- Turns a robot's wrist through 90° by driving a toothed sector.
- Datum: the rack's axis at the height of the sector's axis, z up, rack in its raised position.
- Sector: module 2, 20° teeth, 30 mm pitch radius, 20 mm wide, axis 36 mm to one side.
- Guides: two bronze bushes of 20 mm bore, at z 43 to 73 and 106 to 136.
- Push rod: its lower end stands at z = 185 and has an internal M16 x 1.5 thread, 22 mm deep.
- Stroke: 47.1 mm down from the raised position.
- Force: up to 1.87 kN, either way.
- Volume: 40 a year.

A round rack can run straight in bought bushes, so the guide and the gear are one piece. It is ground to 19.96 mm for a running fit.

With the sector's axis 36 mm away and its pitch radius 30 mm, the pitch line falls 6 mm off the rack's axis. A flat at 8 mm forms the tooth tips. Ten gaps cover the 7.5 pitches of stroke, with some to spare at each end.

The teeth are about 16 mm wide at the pitch line, and 1.87 kN bends them with roughly 130 MPa. Quenched and tempered 42CrMo4 yields above 650 MPa, a good margin for the blow at each end stop.

In the raised position the flat reaches 15 mm into the lower bush. The teeth push the rack away from the sector, so it bears there on its unbroken side.

The stud is turned on the bar, 20 mm long, with a relief that lets the rod seat on the shoulder.

The part in FreeCAD (millimetres):

```python
"""Wrist rack."""

import FreeCAD as App
import Part
from FreeCAD import Vector
from math import pi, radians, tan

BACK = Vector(0, 1, 0)
UP = Vector(0, 0, 1)
LEAD_IN = 0.5


class Gear:
    def __init__(self, module, teeth, width):
        self.module = module
        self.teeth = teeth
        self.width = width

    @property
    def pitch(self):
        return self.module * pi


BACKLASH = 0.08
ROD_THREAD = (16, 32)
BUSH = (20, 26, 30)
RUNNING_PLAY = 0.04
RACK_Z, RACK_FLAT_Z, RACK_GAPS, RACK_STUD = (-11, 185), 58, (-1, 8), 20
WRIST_GEAR = Gear(2, 30, 20)
WRIST_PITCH_X = 6


def both(size):
    return -size / 2, size / 2


def extent(span):
    return span[1] - span[0]


def slab(x, y, z):
    """A block between the given limits."""
    return Part.makeBox(extent(x), extent(y), extent(z), Vector(x[0], y[0], z[0]))


def shape(*corners):
    """A polygon of corners."""
    return Part.Face(Part.makePolygon([*corners, corners[0]]))


def turned(*corners):
    """A body of revolution about z, from corners (diameter, z)."""
    return shape(*[Vector(d / 2, 0, z) for d, z in corners]).revolve(Vector(0, 0, 0), UP, 360)


def rack_gap(gear, along, line):
    """The four corners of a rack's gap about that point of its pitch line."""
    m = gear.module
    half = lambda rise: gear.pitch / 4 + BACKLASH / 2 + rise * tan(radians(20))
    return [(along - half(m), line + m), (along - half(-1.25 * m), line - 1.25 * m), (along + half(-1.25 * m), line - 1.25 * m), (along + half(m), line + m)]


def rack_profile():
    (low, top), d, stud = RACK_Z, BUSH[0] - RUNNING_PLAY, ROD_THREAD[0]
    return [(0, low), (d - 2, low), (d, low + 1), (d, top - LEAD_IN), (d - 2 * LEAD_IN, top), (stud - 2.5, top), (stud - 2.5, top + 3), (stud, top + 3), (stud, top + RACK_STUD - 1), (stud - 2, top + RACK_STUD), (0, top + RACK_STUD)]


rack = turned(*rack_profile())
rack = rack.cut(slab((WRIST_PITCH_X + WRIST_GEAR.module, BUSH[0]), both(BUSH[0]), (RACK_Z[0], RACK_FLAT_Z)))
for k in range(RACK_GAPS[0], RACK_GAPS[1] + 1):
    corners = rack_gap(WRIST_GEAR, k * WRIST_GEAR.pitch, WRIST_PITCH_X)
    gap = shape(*[Vector(x, -BUSH[0] / 2, z) for z, x in corners])
    rack = rack.cut(gap.extrude(BACK * BUSH[0]))

result = rack.removeSplitter()
Part.show(result)
```
